- Job: joins a swivel castor to the two upright side plates of a suspension lever, one lever on each side of a transport robot.
- Datum: the castor's swivel axis, x outwards, y rearwards.
- The castor bolts on from below. Its top plate is 77 mm (x) by 67 mm (y), with four M8 screws at 61.5 × 51.5 mm.
- The side plates are 12 mm steel and stand on top, at x = -29.3 to -17.3 and x = 47.3 to 59.3. Their feet run from y = -15 to 17.
- The castor brings up to 2.8 kN. Its wheel touches the floor 30 mm from the swivel axis, in any direction.
- Free room in x: -70 to 68 mm.
- Needed: 600 a year, half of them for left-hand levers and half for right-hand ones.

The worst case is a wheel that trails outwards. The outer side plate then takes 2.05 kN, 47 mm from the swivel axis, which bends the plate with 97 N m. A section of 76 × 8 mm sees 120 MPa, so 8 mm S355 has a good margin.

The plate is laser-cut, 99.3 × 76 mm with 10 mm corners. It ends flush with the outer side plate. On the other side it reaches x = -40, which carries the castor's whole top plate and leaves a ledge of about 11 mm for the inner weld.

The four M8 threads go right through and are cut after welding. With no step or countersink on either face, the same piece turned over serves the other side of the robot.

CAD program (build123d, mm):

```python
"""Castor plate."""

from build123d import *

SIDES = (-1, 1)
FRONT, REAR = -1, 1
THICK = 8
HEAVY = 12
FIT_UP = 0.6
WHEEL_X = 270
HUB_W = 64
FORK_W = HUB_W + FIT_UP
CHEEK_X = (WHEEL_X - FORK_W / 2 - HEAVY, WHEEL_X + FORK_W / 2)  # inner faces of the two cheeks
CASTOR_HOLES = {FRONT: (80, 60), REAR: (61.5, 51.5)}
REAR_CASTOR = (255, 350)
ROCKER_PAD_L = 76
CUT = Mode.SUBTRACT


def grid(pitch, centre=(0, 0)):
    return [(centre[0] + i * pitch[0] / 2, centre[1] + j * pitch[1] / 2) for i in SIDES for j in SIDES]


def holes(spots, d):
    with Locations(*spots):
        Circle(d / 2, mode=CUT)


with BuildPart() as plate:
    with BuildSketch():
        with Locations(((CHEEK_X[1] + HEAVY - REAR_CASTOR[0] - 40) / 2, 0)):
            RectangleRounded(CHEEK_X[1] + HEAVY - REAR_CASTOR[0] + 40, ROCKER_PAD_L, 10)
        holes(grid(CASTOR_HOLES[REAR]), 8)
    extrude(amount=THICK / 2, both=True)

result = plate.part
```
